This part joins everything in a palm-size quadcopter; we need 30,000 a year. Datum: craft centre, at the height of the boom axes; x right, y to the nose.

- Four 3 mm square carbon booms on the diagonals, inner ends 10.5 mm from centre. A plug of 4.2 × 1.25 mm must pass through each boom's place ahead of it.
- Circuit board, underside at +7, holes on a 24 mm square, 1.4 × 5 mm tapping screws.
- Battery, 37.5 to 39 mm long, at most 20.5 × 8 mm, slid in from the left without tools. Underside at -10.8, left end at x = -19. A 4 mm foam pad backs its right end.
- A 3 mm lamp hanging at y = -13.8, its body from -1.5 down to -6.8.
- Two 1.5 mm power leads, 2.6 mm apart, held against pulls at x = 16.3, height +2.4.

Above -3, stay within 24 mm of centre, and within 20 mm along the booms, where the canopy's forks hold them. A hard landing lifts each boom with 15 N on average, 61 mm out.

The landing sets the structure, and the battery needs a spring, so I mould it in PA6: light, tough and able to flex.

The middle must stay open for plugs and leads, so bending goes round it. Two end beams, 8.4 mm high and 1.8 mm thick, less near the top, take it between the front and rear booms: 2 × 15 N × 43.1 mm over about 36 mm³ is 36 MPa. The peak will be higher, so a drop test must confirm it. Kerbs and the cradle's cheeks take the other direction.

Each boom sits 9 mm deep. Ribs grip its flanks only, and side grooves of 4.6 × 1.7 mm let the plug through. A slide forms each socket. The left beam, 1.8 mm thick, crosses above the latch's tongue, where neither half of the mould reaches, so a lifter must form the gap between them. It stands outside the beam and draws left, into the 7.8 mm before the barb; drawn right, through the deck's window, it would catch on the 0.5 mm bevel under the beam's outer edge.

The cradle's 1.2 mm floor runs on as a tongue about 15 mm long with a 2.5 mm barb. Pressing it clear strains it 1.5 × 1.2 × 2.5 / 15² = 2%. Four posts take the screws, an eye steadies the lamp, and a comb with 1.25 mm slots squeezes the leads.

The part in CadQuery (millimetres):

```python
"""Centre frame. The origin is on the ground under the craft, 23 mm below the brief's datum."""

import math
import cadquery as cq

ARM = 122 / 2                      # centre to motor axis
BOOM_Z = 23                        # boom axis above the floor
ROTORS = {"front left": (135, -1, 42), "front right": (45, 1, -47), "rear right": (-45, -1, 42), "rear left": (-135, 1, -46)}
BEARINGS = [bearing for bearing, _, _ in ROTORS.values()]
WALL = 0.8
LEAD_IN = 0.3
DRAFT = 1
SEAT_PLAY, RIB_V, RIB_RAMP = 0.05, 0.3, 1
RIB_BITE = 0.05
BOOM, BOOM_LENGTH = 3, 45
BOOM_BORE = 2
BOOM_SHORT = 5.5                   # its outer end to the motor axis
BOOM_ROOT = ARM - BOOM_SHORT - BOOM_LENGTH
SOCKET_BORE = BOOM + SEAT_PLAY
BOOM_RIB_PITCH = 2.2               # two ribs on each flank grip; the plain top and bottom bear the bending
RIM_Z = BOOM_Z - 3
CELL_L, CELL_W, CELL_H = 38, 20, 7.5
CELL_TOP = RIM_Z - 0.3                              # the battery slides out under the canopy's rim, which is at RIM_Z
CELL_EDGE = 1.5
PAD_T = 4
PAD_SQUEEZE = 1.1
FRAME_SOCKET_DEPTH, FRAME_SOCKET_H = 9, 5.4
PLUG_WAY_W, PLUG_WAY_H = 4.6, 1.7                   # a motor plug passes lengthwise through its boom's socket
DECK_Z = BOOM_Z - FRAME_SOCKET_H / 2                # underside of deck and sockets
DECK_HALF, DECK_OPEN, DECK_CORNER = 11.2, 4.6, 1
BEAM_T, BEAM_H, KERB_T, KERB_H, CHEEK_HALF = 1.8, 8.4, 1.6, 6.4, 13
CELL_PLAY, BAY_FLARE, BAY_LEAD_IN = 0.5, 0.6, 0.5
BAY_HALF = CELL_W / 2 + CELL_PLAY
DECK_SIDE = BAY_HALF + KERB_T
CRADLE_HALF, CRADLE_T = 4.1, 1.2                    # half width and thickness of the cradle's floor
CRADLE_FLOOR = CELL_TOP - CELL_H
CRADLE_SPREAD = (DECK_OPEN - CRADLE_HALF) / (DECK_Z - CRADLE_FLOOR)
TAIL_W, TAIL_T, STOP_W, STOP_H = 12, 1.6, 8, 7.5
STOP_X = CELL_L / 2 + PAD_T - PAD_SQUEEZE
LATCH_W, LATCH_BARB, LATCH_LAND = 7, 2.5, 0.9       # the barb stands 1 mm above the cell's rounded edge
LATCH_END = -CELL_L / 2 - LATCH_LAND - LATCH_BARB / math.tan(math.radians(30))
COMB_X, COMB_W, COMB_T, COMB_TOP, COMB_SLOT, COMB_BARB = 16.3, 6.4, 2.4, 27.2, 1.25, 0.15
POST_D, POST_PILOT, POST_DEPTH = 3.2, 1.1, 4.7
BOARD_Z = 30
SCREW_PITCH = 24
POWER_PAD_PITCH = 2.6
LAMP_Y = -13.8
EYE_BORE, EYE_H = 3.2, 1.2
POWER_LEAD_D, POWER_LEAD_BEND = 1.5, 4.6
POWER_LEAD_Z = BOARD_Z - POWER_LEAD_BEND
COMB_THROAT = POWER_LEAD_Z + POWER_LEAD_D / 2 + COMB_BARB
BASE = (True, True, False)


def polar(radius, bearing, z=0):
    return cq.Vector(radius * math.cos(math.radians(bearing)), radius * math.sin(math.radians(bearing)), z)


def level(z):
    return cq.Workplane("XY", origin=(0, 0, z))


def crush_rib(bite, depth):
    """A rib along +z, its tip toward -x; the origin lies on the face of what it grips."""
    return cq.Workplane("XY").polyline([(-bite, 0), (RIB_V - bite, -RIB_V), (RIB_V - bite, RIB_V)]).close().extrude(depth)


def boom_seat(depth):
    """The square seat of a boom, from its mouth at the origin along +z, y up, with a lead-in, ribbed on its flanks, with a way for the leads beyond its floor."""
    seat = cq.Workplane("XY").rect(SOCKET_BORE, SOCKET_BORE).extrude(depth)
    for y in (-BOOM_RIB_PITCH / 2, BOOM_RIB_PITCH / 2):
        rib = crush_rib(RIB_BITE, depth).translate((BOOM / 2, y, 0))
        seat = seat.cut(rib).cut(rib.mirror("YZ"))
    mouth, throat = BOOM + 2 * LEAD_IN, BOOM - 4 * RIB_BITE
    lead_in = cq.Workplane("XY").rect(mouth, mouth).workplane(offset=RIB_RAMP).rect(throat, throat).loft()
    way = cq.Workplane("XY").circle(BOOM_BORE / 2).extrude(depth + 3 * WALL)
    return seat.union(lead_in).union(way)


def symmetric(edge):
    return edge + [(-x, y) for x, y in reversed(edge)]


def frame_seat(bearing):
    """A boom's seat, with a groove in each flank through which the motor's plug is fed ahead of the boom."""
    grooved = (
        boom_seat(FRAME_SOCKET_DEPTH)
        .union(cq.Workplane("XY").box(PLUG_WAY_W, PLUG_WAY_H, FRAME_SOCKET_DEPTH + 2 * WALL, centered=BASE))
        .union(cq.Workplane("XY").rect(PLUG_WAY_W + 2 * LEAD_IN, PLUG_WAY_H + 2 * LEAD_IN).extrude(LEAD_IN, taper=45))
    )
    mouth = polar(BOOM_ROOT + FRAME_SOCKET_DEPTH, bearing, BOOM_Z)
    plane = cq.Plane(origin=mouth, xDir=polar(1, bearing - 90), normal=polar(-1, bearing))
    return cq.Workplane(obj=grooved.val().moved(cq.Location(plane)))


def frame_socket():
    """The outside of a socket along +x: full width round the grooves, and narrower above them."""
    half, shoulder = PLUG_WAY_W / 2 + WALL, BOOM_Z + PLUG_WAY_H / 2 + WALL
    lean = (shoulder - DECK_Z) * math.tan(math.radians(DRAFT / 2))
    length = FRAME_SOCKET_DEPTH + WALL
    return (
        level(DECK_Z)
        .center(BOOM_ROOT - WALL + length / 2, 0)
        .rect(length, 2 * (half + lean))
        .extrude(FRAME_SOCKET_H, taper=DRAFT / 2)
        .faces(">Z").edges("|X")
        .chamfer(DECK_Z + FRAME_SOCKET_H - shoulder)
    )


def cradle_room():
    """What lies above the cradle's floor, up through the opening in the deck."""
    lean = (DECK_Z - CRADLE_FLOOR) * math.tan(math.radians(DRAFT / 2))
    return (
        level(CRADLE_FLOOR)
        .rect(2 * CRADLE_HALF, 2 * (BAY_HALF - lean))
        .workplane(offset=DECK_Z - CRADLE_FLOOR)
        .rect(2 * DECK_OPEN, 2 * BAY_HALF)
        .loft()
        .edges("|X and <Z")
        .fillet(CRADLE_T / 2)
        .union(level(DECK_Z).rect(2 * DECK_OPEN, 2 * BAY_HALF).extrude(WALL))
    )


def cradle_mouth():
    """The room between the cheeks beyond the floor, toward +x; it flares to lead the cell in."""
    sections = []
    for z in (CRADLE_FLOOR - CRADLE_T, DECK_Z):
        near, half = DECK_OPEN - CRADLE_SPREAD * (DECK_Z - z), BAY_HALF + (DECK_Z - z) * math.tan(math.radians(DRAFT))
        flare = BAY_FLARE * (CHEEK_HALF - near) / (CHEEK_HALF - DECK_OPEN)
        corners = [(near, -half, z), (CHEEK_HALF, -half - flare, z), (CHEEK_HALF, half + flare, z), (near, half, z)]
        sections.append(cq.Wire.makePolygon([cq.Vector(*corner) for corner in corners], close=True))
    return cq.Workplane(obj=cq.Solid.makeLoft(sections))


def latch_window():
    """The opening in the deck over the latch's tongue."""
    length = DECK_HALF - BEAM_T
    return level(DECK_Z).center(-length / 2, 0).rect(length, LATCH_W + WALL).extrude(WALL)


def comb_slots():
    """The comb's two slots, with a barb each side over the lead; they go down through the tail, so that the core can form the barbs."""
    half = COMB_SLOT / 2
    slot = (
        cq.Workplane("YZ", origin=(COMB_X - COMB_T / 2, 0, 0))
        .polyline(symmetric([(half + SEAT_PLAY, DECK_Z), (half, COMB_THROAT - 2 * COMB_BARB), (half - COMB_BARB, COMB_THROAT), (half + COMB_BARB, COMB_TOP)]))
        .close()
        .extrude(COMB_T)
    )
    return slot.translate((0, -POWER_PAD_PITCH / 2, 0)).union(slot.translate((0, POWER_PAD_PITCH / 2, 0)))


def lamp_eye():
    """The eye on the rear kerb that steadies the lamp."""
    centre = (0, LAMP_Y, DECK_Z)
    neck = cq.Workplane("XY", origin=centre).box(EYE_BORE + 2 * WALL, -LAMP_Y - DECK_SIDE + WALL, EYE_H, centered=(True, False, False))
    return (
        cq.Workplane("XY", origin=centre)
        .circle(EYE_BORE / 2 + WALL)
        .extrude(EYE_H)
        .union(neck)
        .faces(">Z").workplane(origin=centre)
        .cskHole(EYE_BORE, EYE_BORE + 2 * LEAD_IN, 90)
    )


room, mouth, window, socket, slots, eye = cradle_room(), cradle_mouth(), latch_window(), frame_socket(), comb_slots(), lamp_eye()
seats = [frame_seat(bearing) for bearing in BEARINGS]

# two cheeks and the floor between them
cradle = (
    level(CRADLE_FLOOR - CRADLE_T)
    .rect(2 * (CRADLE_HALF - CRADLE_SPREAD * CRADLE_T), 2 * (BAY_HALF + CRADLE_T))
    .workplane(offset=DECK_Z - CRADLE_FLOOR + CRADLE_T)
    .rect(2 * CHEEK_HALF, 2 * DECK_SIDE)
    .loft()
    .edges("|X and <Z")
    .fillet(CRADLE_T)
    .cut(mouth)
    .cut(mouth.rotate((0, 0, 0), (0, 0, 1), 180))
)
# the floor runs on as a spring tongue, whose square barb rises behind the cell; a thumb presses it down
under, face, crest = CRADLE_FLOOR - CRADLE_T, -CELL_L / 2, CRADLE_FLOOR + LATCH_BARB
tongue = (
    cq.Workplane("XZ", origin=(0, LATCH_W / 2, 0))
    .polyline([(0, under), (0, CRADLE_FLOOR), (face, CRADLE_FLOOR), (face, crest), (face - LATCH_LAND, crest), (LATCH_END, CRADLE_FLOOR), (LATCH_END, under)])
    .close()
    .extrude(LATCH_W)
    .edges("|Y and >Z")
    .fillet(LEAD_IN)
    .edges(cq.selectors.NearestToPointSelector((face, 0, CRADLE_FLOOR)))
    .fillet(CRADLE_T / 2)
)
cradle = (
    cradle.union(tongue)
    .edges(
        cq.selectors.NearestToPointSelector((-CRADLE_HALF, LATCH_W / 2, CRADLE_FLOOR - CRADLE_T / 2))
        + cq.selectors.NearestToPointSelector((-CRADLE_HALF, -LATCH_W / 2, CRADLE_FLOOR - CRADLE_T / 2))
    )
    .fillet(LEAD_IN)
)

# deck with its beams and kerbs
well = (
    level(DECK_Z + WALL)
    .placeSketch(cq.Sketch().rect(2 * (DECK_HALF - BEAM_T), 2 * BAY_HALF).vertices().fillet(DECK_CORNER))
    .extrude(BEAM_H, taper=-DRAFT / 2)
)
dip = (
    level(DECK_Z + KERB_H)
    .box(2 * (DECK_HALF - BEAM_T) + WALL, 4 * DECK_SIDE, BEAM_H, centered=BASE)
    .edges("|Y and <Z")
    .fillet(DECK_CORNER)
)
bay_lead_in = (
    cq.Workplane("XZ", origin=(0, BAY_HALF - CELL_EDGE, 0))
    .polyline([(-DECK_HALF, DECK_Z), (BAY_LEAD_IN - DECK_HALF, DECK_Z), (-DECK_HALF, DECK_Z + BAY_LEAD_IN)])
    .close()
    .extrude(2 * (BAY_HALF - CELL_EDGE))
)
frame = (
    level(DECK_Z)
    .rect(2 * DECK_HALF, 2 * DECK_SIDE)
    .extrude(BEAM_H, taper=DRAFT / 2)
    .cut(well)
    .cut(dip)
    .union(cradle)
    .cut(room)
    .cut(window)
    .cut(bay_lead_in)
)

# tail with the cell's end stop
edge = [(DECK_HALF - WALL, -TAIL_W / 2), (CELL_L / 2, -STOP_W / 2), (STOP_X + TAIL_T, -STOP_W / 2)]
tail = level(DECK_Z).polyline(edge + [(x, -y) for x, y in reversed(edge)]).close().extrude(TAIL_T)
stop = level(DECK_Z).center(STOP_X + TAIL_T / 2, 0).rect(TAIL_T, STOP_W).extrude(-STOP_H, taper=DRAFT / 2)
frame = (
    frame.union(tail)
    .union(stop)
    .edges("|Y")
    .edges(cq.selectors.NearestToPointSelector((STOP_X, 0, DECK_Z)))
    .fillet(TAIL_T / 2)
)

# comb on the tail, which takes the pull on the board's power leads
comb = cq.Workplane("XY", origin=(COMB_X, 0, DECK_Z + TAIL_T)).box(COMB_T, COMB_W, COMB_TOP - DECK_Z - TAIL_T, centered=BASE)
frame = frame.union(comb).cut(slots).union(eye)

# four boom sockets, each with a post for the board
for bearing in BEARINGS:
    frame = frame.union(socket.rotate((0, 0, 0), (0, 0, 1), bearing))
post = BOARD_Z - DECK_Z - FRAME_SOCKET_H
posts = (
    level(DECK_Z + FRAME_SOCKET_H)
    .rarray(SCREW_PITCH, SCREW_PITCH, 2, 2)
    .circle(POST_D / 2 + post * math.tan(math.radians(DRAFT)))
    .extrude(post, taper=DRAFT)
)
frame = (
    frame.union(posts)
    .faces(">Z").workplane(origin=(0, 0, BOARD_Z))
    .rarray(SCREW_PITCH, SCREW_PITCH, 2, 2)
    .cskHole(POST_PILOT, POST_PILOT + 2 * LEAD_IN, 90, depth=POST_DEPTH)
)
for seat in seats:
    frame = frame.cut(seat)

result = frame
```
